One plate a year joins a robot's monitor, speaker and stop button to its mast. The datum is the mast's front face at the height of the monitor's centre, x right, z up. The mast is 30 wide, with room for M3 nuts inside at x ±6, z -65 and 35. The monitor lies in front: 207 × 156 mm, 0.57 kg, VESA 75 with M4 threads, and its plugs fill the space behind it from x 54 outward. The speaker hangs below it on two 2.9 mm screws at x ±22, z -90.5. The stop button, M16 with a nut, points up behind the monitor; its axis is at x -76, 20 mm behind the mast's front, and its flange sits at z 66. A palm hits it with 100 N.

The monitor and mast want an upright plate, and the button a level one. One laser-cut sheet with a single bend gives both. 5052-H32 takes a 4 mm inside radius at 3 mm thickness, where 6061-T6 tends to crack.

The middle is a 95 mm square round the VESA holes. It ends at x 47.5, clear of the plugs. A 56 mm wide stem runs down to the speaker's screws.

For the button, an arm 30 mm high reaches left and a 36 mm wide tab is bent back from it, with a 16.2 mm hole. The palm's 100 N acts 21.5 mm behind the sheet's middle: 2.15 N m on 36 × 3 mm is 40 MPa, a quarter of the yield.

The monitor lies flat on the front, so the four mast screws are countersunk there. They stand 100 mm apart in height, which holds the button's sideways moment of 7.6 N m.

CAD program (build123d, mm):

```python
"""Head plate, drawn from the mast's front face at the height of the monitor's centre: x right, y up, z toward the viewer. Its back lies on the mast at z = 0.

MAST_FRONT and the constants ending in _Y or _Z are places in the robot, where y runs backward and z up from the ground.
"""

import math
from build123d import *

CLEAR = {2: 2.4, 3: 3.4, 4: 4.5, 5: 5.5, 8: 9}
SINK = 2.24  # ISO 10642 head, in diameters
PLATE = 3
MAST_FRONT = -15
MAST_PORT_Z = (71, 765, 865)
MONITOR_H = 156
MONITOR_Z = 830
VESA = 75  # VESA 75, four M4
HEAD_W, HEAD_STEM_W, HEAD_FOOT_Z, HEAD_R = 95, 56, 730, 6
HEAD_SCREWS = [(x, z) for x in (-6, 6) for z in MAST_PORT_Z[1:]]  # four M3, at the heights of two openings in the mast's back, through which their nuts go in
STOP_X, STOP_Y, STOP_Z, STOP_HOLE = -76, 5, 896, 16.2  # the stop button faces up behind the monitor's top edge
SHELF_W, SHELF_EDGE, SHELF_R, SHELF_ARM_H = 36, 16, 4, 30  # its shelf is bent back from the head plate
SPEAKER_H = 40
SPEAKER_Z = MONITOR_Z - MONITOR_H / 2 - 0.5 - SPEAKER_H / 2
SPEAKER_HANGERS = [(-22, 8), (22, 8)]
SIDES = (-1, 1)
VESA_HOLES = [(sx * VESA / 2, sz * VESA / 2) for sx in SIDES for sz in SIDES]
CUT = Mode.SUBTRACT


def flush_hole(d):
    CounterSinkHole(CLEAR[d] / 2, SINK * d / 2, counter_sink_angle=90)


SHELF_TOP, SHELF_REACH = STOP_Z - MONITOR_Z, STOP_Y - MAST_FRONT
SHELF_BEND = SHELF_TOP - PLATE - SHELF_R


def head_plate_outline(top=SHELF_BEND):
    """top: how far the tab for the stop button's shelf reaches."""
    with BuildSketch() as outline:
        Rectangle(HEAD_W, HEAD_W)
        Rectangle(HEAD_STEM_W, MONITOR_Z - HEAD_FOOT_Z, align=(Align.CENTER, Align.MAX))
        with Locations((STOP_X - SHELF_W / 2, HEAD_W / 2 - SHELF_ARM_H)):
            Rectangle(HEAD_W, SHELF_ARM_H, align=Align.MIN)
            Rectangle(SHELF_W, top - HEAD_W / 2 + SHELF_ARM_H, align=Align.MIN)
        fillet([v for v in outline.vertices() if not math.isclose(v.Y, SHELF_BEND)], HEAD_R)
        with Locations(*VESA_HOLES):
            Circle(CLEAR[4] / 2, mode=CUT)
        with Locations(*[(x, z - MONITOR_Z) for x, z in HEAD_SCREWS], *[(x, SPEAKER_Z + y - MONITOR_Z) for x, y in SPEAKER_HANGERS]):
            Circle(CLEAR[3] / 2, mode=CUT)
    return outline.sketch


with BuildPart() as plate:
    extrude(head_plate_outline(), amount=PLATE)
    with BuildSketch(Plane.YZ.offset(STOP_X)), Locations((SHELF_BEND, -SHELF_R)):
        Circle(SHELF_R + PLATE)
        Circle(SHELF_R, mode=CUT)
        Rectangle(SHELF_R + PLATE, SHELF_R + PLATE, align=Align.MIN, mode=Mode.INTERSECT)
    extrude(amount=SHELF_W / 2, both=True)
    with BuildSketch(Plane((STOP_X, SHELF_TOP, -SHELF_REACH), x_dir=(1, 0, 0), z_dir=(0, 1, 0))) as shelf:
        with Locations((0, SHELF_EDGE)):
            Rectangle(SHELF_W, SHELF_EDGE + SHELF_REACH - SHELF_R, align=(Align.CENTER, Align.MAX))
        fillet(shelf.vertices().group_by(Axis.Y)[-1], HEAD_R)
        Circle(STOP_HOLE / 2, mode=CUT)
    extrude(amount=-PLATE)
    with Locations(*[(x, z - MONITOR_Z, PLATE) for x, z in HEAD_SCREWS]):
        flush_hole(3)

result = plate.part
```
